A racing quadcopter lifts on four direct-drive propellers. This one turns anticlockwise seen from above. The datum is the motor's seat.

- Seat 9 mm across. A plain 4.96 mm pilot rises 5 mm from it, then M5 thread ends 13 mm above it.
- A lock nut with a 10.8 mm flange, 6.6 mm high, clamps the hub. The thread must reach into the nut's top.
- At least 3.9 N of thrust at 40,000 rpm, for no more than 48 mN m.
- At blade height, the nearest fixed part stands 43 mm from the axis; the next rotor's axis is 106 mm away.
- The motor's 18 mm rim lies 3.2 mm below the seat.
- It strikes grass often and is replaced as a spare.
- 4,000 a year.

Room round the axis allows 43 mm of radius. The blades stop at 38, which leaves about 5 mm to the nearest part. Four blades put more area into that disc than two or three of the same chord.

Over the outer third the pitch is about 63 mm, so at 40,000 rpm the air is driven at up to 42 m/s. I estimate 4.5 N for 36 mN m, to be tested.

Glass-filled nylon is stiff enough for thin blades and moulds cheaply at this number. Square to the blade, the sections thin from about 1.8 mm at the hub to 0.8 mm at the tip. Their edges are 0.4 mm measured upright and a little less square to the blade, about as thin as this material fills.

The hub is 10.6 mm across and 6.5 mm high, which leaves 6.5 mm of stub for the nut. It has 1 degree of draft both ways from its middle, and the 5 mm bore takes the gate.

CAD program (CadQuery, mm):

```python
"""Propeller CCW."""

import math
import cadquery as cq

BLADES, HUB_D, HUB_H, HUB_BORE, HUB_DRAFT, CAMBER = 4, 10.6, 6.5, 5, 1, 0.025
BLADE_LAND = 0.4  # the edges, and the 0.8 mm tips, are the thinnest that glass-filled nylon fills
BLADE_ROWS = [
    (3.6, 2.8, 4.9, -2.4, 1.5, 2.2),
    (6.5, 4.5, 5.5, -3.4, 0.8, 2.0),
    (10, 5.9, 5.8, -3.9, 0.4, 1.7),
    (14, 6.6, 5.9, -3.9, 0.5, 1.4),
    (18, 6.8, 5.7, -3.6, 0.7, 1.2),
    (22, 6.5, 5.3, -3.2, 1.1, 1.1),
    (26, 5.9, 5.0, -2.9, 1.6, 1.0),
    (30, 5.0, 4.6, -2.7, 2.0, 0.9),
    (33, 4.1, 4.3, -2.6, 2.2, 0.9),
    (35.5, 3.2, 4.0, -2.5, 2.4, 0.8),
    (37.1, 2.4, 3.8, -2.2, 2.6, 0.8),
    (37.9, 1.6, 3.6, -1.6, 2.8, 0.8),
]
AIRFOIL = [(0, 0), (0.1, 0.55), (0.25, 0.8), (0.5, 0.95), (0.75, 1), (0.9, 0.75), (1, 0)]  # share of the chord, share of the thickness


def camber_point(row, share):
    """A point (y, z) of a blade's mean line, share of the way from the trailing to the leading edge."""
    _, lead_y, lead_z, trail_y, trail_z, _ = row
    arch = 4 * CAMBER * (lead_y - trail_y) * share * (1 - share)
    return trail_y + share * (lead_y - trail_y), trail_z + share * (lead_z - trail_z) + arch


def blade_section(row):
    upper, lower = [], []
    for share, full in AIRFOIL:
        y, z = camber_point(row, share)
        half = (BLADE_LAND + full * (row[5] - BLADE_LAND)) / 2
        upper.append((y, z + half))
        lower.append((y, z - half))
    shares = [share for share, _ in AIRFOIL]
    return (
        cq.Workplane("YZ", origin=(row[0], 0, 0))
        .spline(upper, parameters=shares)
        .lineTo(*lower[-1])
        .spline(lower[-2::-1], parameters=[1 - share for share in reversed(shares)], includeCurrent=True)
        .close()
        .val()
    )


def make_propeller_ccw():
    """Turns anticlockwise from above. The hub has draft both ways from its middle."""
    end = HUB_D / 2 - HUB_H / 2 * math.tan(math.radians(HUB_DRAFT))
    blade = cq.Workplane(obj=cq.Solid.makeLoft([blade_section(row) for row in BLADE_ROWS]))
    propeller = (
        cq.Workplane("XZ")
        .polyline([(HUB_BORE / 2, 0), (end, 0), (HUB_D / 2, HUB_H / 2), (end, HUB_H), (HUB_BORE / 2, HUB_H)])
        .close()
        .revolve(360, (0, 0, 0), (0, 1, 0))
        .rotate((0, 0, 0), (0, 0, 1), 45)
    )
    for i in range(BLADES):
        propeller = propeller.union(blade.rotate((0, 0, 0), (0, 0, 1), i * 360 / BLADES))
    return propeller


result = make_propeller_ccw()
```
